- Joins rotor bell and propeller in a 45,000 rpm outrunner (81,400 rpm unloaded).
- Heights run from the underside of the motor base, z = 0.
- Bearings: bores 1.492 to 1.500 mm, at z 0 to 2 and 3.4 to 5.4; inner rings 2.25 mm outside. No pressing force may pass through the balls.
- Bell: bore 1.48 mm, pressed on, its hub from z 6.5 to 8.5. It must stop at the right height by itself.
- Propeller: bore 1.43 mm, gripping above z 10.9; hub top at z 12.9.
- Below the lower bearing: a 0.2 mm shim and a 0.3 mm E-clip, DIN 6799 size 1.2. End play 0.1 mm.
- Loads: 2.6 mN m, 0.6 N upward thrust, about 55 N when a propeller is pulled off by hand, and crashes.
- Humid air; 200,000 a year.

Two fits on one thin pin decide this part: loose in the bearings, tight in bell and propeller. Below its flange the shaft is ground to 1.49 mm, which runs from about 1 µm tight to 13 µm free in the bearings, so the rotor slides in by hand. Above the flange it is 1.5 mm.

The 2.1 mm flange, z 5.5 to 6.5, does two jobs. Its top stops the bell, and its underside stands 0.1 mm over the upper bearing to set the end play. It touches only the inner ring.

Stainless 420 hardens and resists damp. At this volume the flange is upset on a header, which wastes little metal; the clip groove is turned, and the shaft is hardened and ground.

The groove leaves 1.2 mm: 55 N / 1.13 mm² = 49 MPa. Torque adds only about 4 MPa in the full 1.5 mm section. Both ends have 0.15 mm chamfers.

The model, in FreeCAD:

```python
"""Motor shaft. The bell is pressed home on its flange, whose underside sets the end play."""

import FreeCAD as App
import Part
from FreeCAD import Vector

SHAFT_D, SHAFT_LOW, SHAFT_TOP, SHAFT_CHAMFER, SHAFT_FLANGE_D = 1.5, -1.4, 12.8, 0.15, 2.1
JOURNAL_D = 1.49  # under the flange the shaft slides in its bearings, whose bores are 1.5 +0/-0.008 (ISO 492)
GROOVE_D, GROOVE_W, CLIP_T, SHIM_T = 1.2, 0.4, 0.3, 0.2  # DIN 6799 size 1.2
GROOVE_TOP = GROOVE_W - CLIP_T - SHIM_T
STATOR_LOW = 3.3
SHEET_T = 0.35
SHEETS = 6
STACK = SHEETS * SHEET_T
STATOR_TOP = STATOR_LOW + STACK
DECK_LOW = 6.5
END_PLAY = 0.1
SHAFT_FLANGE_LOW = STATOR_TOP + END_PLAY


def turned(points):
    """A body of revolution about z from (radius, height) corners."""
    corners = [Vector(radius, 0, height) for radius, height in points]
    profile = Part.Face(Part.makePolygon(corners + corners[:1]))
    return profile.revolve(Vector(0, 0, 0), Vector(0, 0, 1), 360)


r, journal, c, flange = SHAFT_D / 2, JOURNAL_D / 2, SHAFT_CHAMFER, SHAFT_FLANGE_D / 2
shaft = turned([(0, SHAFT_LOW), (journal - c, SHAFT_LOW), (journal, SHAFT_LOW + c), (journal, GROOVE_TOP - GROOVE_W), (GROOVE_D / 2, GROOVE_TOP - GROOVE_W), (GROOVE_D / 2, GROOVE_TOP), (journal, GROOVE_TOP),
                (journal, SHAFT_FLANGE_LOW), (flange, SHAFT_FLANGE_LOW), (flange, DECK_LOW), (r, DECK_LOW), (r, SHAFT_TOP - c), (r - c, SHAFT_TOP), (0, SHAFT_TOP)])

result = shaft
Part.show(result)
```
